The electronics of a buoy hang from a removable cap and slide into an upright PVC pipe. A collar on the pipe's top end receives the cap and its seal.

Heights from the pipe's end:
- Pipe: 168.3 mm outside. Its bore varies from 152.3 to 154.1 mm.
- The cap's flange, 188 mm across, seats 27 mm up. Its spigot is 155.65 mm across and 18 mm long, and carries a 4 mm O-ring in a groove 149.5 mm in diameter.
- Six M5 screws on a 172 mm circle enter 10 mm.
- Discs of 150 mm pass through when the electronics go in or out, and must not catch.
- Loads: 0.3 bar inside; 12 kg of batteries on the cap, doubled by the ship's roll.
- Open to spray and sun, IP67, opened twice a year or so. Twelve collars a year.

The seal decides the bore. A seat of 156 mm over the 149.5 mm groove leaves 3.25 mm for a 4 mm cord, a squeeze of 19%. The mouth flares to 158 mm, so the O-ring is led in and not cut.

PVC cements to the pipe, so the collar is turned from thick PVC tube. Its socket grips 18 mm of pipe, with 0.15 mm all round.

Between socket and seat the bore narrows to 152 mm, just under the smallest pipe bore. A disc on its way up or down is centred by this throat and passes the pipe's end without meeting a step. Tapers lead to the throat from both sides.

The 188 mm outside matches the cap, and leaves a 16 mm wall with the screws in its middle, 5.5 mm of plastic on either side. Threads are 13 mm deep. Gas at 0.3 bar lifts the cap with 570 N, or 95 N a screw. Below, the outside tapers to 178 mm.

The part in OpenSCAD (millimetres):

```openscad
// Tube collar. z = 0 is its lower end, 18 mm below the pipe's end.

$fn = 96;
eps = 0.01;

TUBE_D = 168.3;
PITCH = [[2.5, 0.45], [3, 0.5], [4, 0.7], [5, 0.8], [6, 1], [8, 1.25], [12, 1.75]];  // ISO metric coarse
TUBE_SOCKET_D = 155;  // the collar's bore where it meets the pipe's end, wider than any pipe's bore (152.3 to 154.1, ASTM D1785)
COLLAR_D = 188;
COLLAR_H = 45;
COLLAR_SOCKET = 18;
THROAT_D = 152;  // the collar's throat guides the rack past the pipe's end
THROAT_Z = 22;
CAP_SCREW_R = 86;
CAP_SCREWS = 6;
CAP_THREAD = 13;
SEAL_SEAT_D = 156;
SEAL_SPIGOT = 18;

// A section to revolve about z, from [diameter, z] points.
module half_section(points) {
    polygon([for (p = points) [p[0] / 2, p[1]]]);
}

// The room that a blind tapped hole takes, from z = 0 down.
module tapped_hole(size, depth) {
    pitch = lookup(size, PITCH);
    core = size - pitch;
    floor_z = -depth - 3 * pitch;
    rotate_extrude()
        half_section([[0, eps], [size, eps], [size, -depth], [core, -depth], [core, floor_z], [0, floor_z]]);
}

COLLAR_OUTSIDE = [[COLLAR_D - 10, 0], [COLLAR_D, 14], [COLLAR_D, COLLAR_H - 0.5], [COLLAR_D - 1, COLLAR_H]];
COLLAR_INSIDE = [[TUBE_D + 2, 0], [TUBE_D + 0.3, 1], [TUBE_D + 0.3, COLLAR_SOCKET], [TUBE_SOCKET_D, COLLAR_SOCKET], [THROAT_D, THROAT_Z],
                 [SEAL_SEAT_D, COLLAR_H - SEAL_SPIGOT], [SEAL_SEAT_D, COLLAR_H - 3], [SEAL_SEAT_D + 2, COLLAR_H]];

difference() {
    rotate_extrude($fn = 360)
        half_section(concat(COLLAR_OUTSIDE, [for (i = [len(COLLAR_INSIDE) - 1 : -1 : 0]) COLLAR_INSIDE[i]]));
    for (k = [0 : CAP_SCREWS - 1])
        rotate([0, 0, 30 + k * 360 / CAP_SCREWS])
            translate([CAP_SCREW_R, 0, COLLAR_H])
                tapped_hole(5, CAP_THREAD);
}
```
